This pin ties the rod eye of a hydraulic cylinder to the frame of a demolition robot, where the cylinder swings a support leg and pushes with up to 81 kN in mud and concrete dust. Measured from the outer face of the first frame plate, the frame's 35 mm H7 bores run from 0 to 24.9 mm and from 67.1 to 92 mm, the 41 mm wide bushed eye turns between them and can drag the pin round with 280 N·m, and an 8 mm cross hole for a spring pin goes through the first bore's wall at 18.4 mm. A loose keeper disc, 46 mm across and 6 mm thick with an M8 × 20 countersunk screw, closes the far side, the raised leg's plates pass 7 mm outside each face, or 6.2 mm when the leg has slid sideways on its pivot, and 240 pins are needed a year.

The eye loads the pin in double shear: 81,000 / (2 × 958 mm²) = 42 MPa, easy for 42CrMo4. I choose that steel because it can be hardened, since the eye's bush rubs on it. The pin is turned, hardened, then ground to 34.92 mm, which leaves 0.08 mm of play in the bores. The wheel can't finish a sharp corner under the head, and what it left there would hold the head off the frame, so a relief groove 2 mm wide and 0.3 mm deep is turned there before hardening. Its corners are rounded to 0.2 mm, as sharp ones can crack in hardening.

A 46 mm head, 5.5 mm thick, stops it at the first face. The shank is 92.7 mm long, 0.7 mm more than the frame, so the keeper can be screwed hard against the pin's end without clamping the plates together. A 6 mm keeper then stands 6.7 mm out, and the raised leg rubs on it by up to 0.5 mm when it has slid that way. I ask the keeper's designer for one 5 mm thick, which stands 5.7 mm out and leaves 0.5 mm clear. It still takes the screw's head, which is just under 5 mm high, and the screw then reaches 15 mm into the pin. The end has an M8 thread in a 20 mm deep hole and a slim taper for finding the second bore.

The 8 mm cross hole lies 18.4 mm below the head, to match the frame. It ends 2.5 mm short of the plane where the eye shears the pin, so it doesn't weaken that section.

The part in build123d (millimetres):

```python
"""Anchor pin. z = 0 is the outer face of the first frame plate, under the head; the shank runs toward -z."""

from math import asin, degrees, radians, tan
from build123d import *

T8 = 7.94
PIN = 35
PIN_PLAY = 0.08
PIN_END_PLAY = 0.7
PIN_HEAD = 46
PIN_HEAD_T = 5.5
PIN_THREAD = 20
RELIEF_W, RELIEF_DEEP, RELIEF_R = 2, 0.3, 0.2  # groove under the head, where the grinding wheel runs out
BOSS_H = 17
CROSS_PIN = 8
CROSS_PIN_Z = 6.5
ANCHOR_CROSS_Z = T8 + BOSS_H - CROSS_PIN_Z
FRAME_HALF = 46


def outline(*nodes):
    """A face through corners (x, y), rounded corners (x, y, r) and arcs about a centre (x, y, 0, r); counter-clockwise if it has such arcs."""
    nodes = [(*node, 0, 0)[:4] for node in nodes]
    runs, edges = [], []
    for a, b in zip(nodes, nodes[1:] + nodes[:1]):
        chord = Vector(b[:2]) - Vector(a[:2])
        way = chord.normalized().rotate(Axis.Z, degrees(asin((a[3] - b[3]) / chord.length)))
        out = Vector(way.Y, -way.X)
        runs.append([Vector(a[:2]) + out * a[3], Vector(b[:2]) + out * b[3], way])
    for node, before, after in zip(nodes, runs[-1:] + runs, runs):
        setback = node[2] * tan(radians(before[2].get_angle(after[2])) / 2)
        before[1], after[0] = before[1] - before[2] * setback, after[0] + after[2] * setback
    for node, before, after in zip(nodes, runs[-1:] + runs, runs):
        if node[2] or node[3]:
            edges.append(Edge.make_tangent_arc(before[1], before[2], after[0]))
        edges.append(Edge.make_line(after[0], after[1]))
    face = Face(Wire(edges))
    return face if face.normal_at().Z > 0 else -face


def half_section(*nodes):
    """The (radius, z) outline of a turned piece."""
    return Plane.XZ * outline(*nodes)


def rod(d, a, b, mode=Mode.ADD):
    """A round from point a to point b."""
    axis = Vector(b) - Vector(a)
    add(Solid.make_cylinder(d / 2, axis.length, Plane(a, z_dir=axis)), mode=mode)


def bore(d, a, b):
    rod(d, a, b, Mode.SUBTRACT)


ANCHOR_GRIP = 2 * FRAME_HALF
length = ANCHOR_GRIP
cross = ANCHOR_CROSS_Z

r, end = (PIN - PIN_PLAY) / 2, -length - PIN_END_PLAY
with BuildPart() as part:
    revolve(half_section((0, end), (r - 1, end), (r, end + 3), (r, -RELIEF_W), (r - RELIEF_DEEP, -RELIEF_W, RELIEF_R), (r - RELIEF_DEEP, 0, RELIEF_R), (PIN_HEAD / 2, 0), (PIN_HEAD / 2, 4), (PIN_HEAD / 2 - 1.5, PIN_HEAD_T), (0, PIN_HEAD_T)))
    bore(8, (0, 0, end), (0, 0, end + PIN_THREAD))
    if cross:
        bore(CROSS_PIN, (PIN, 0, -cross), (-PIN, 0, -cross))

result = part.part
```
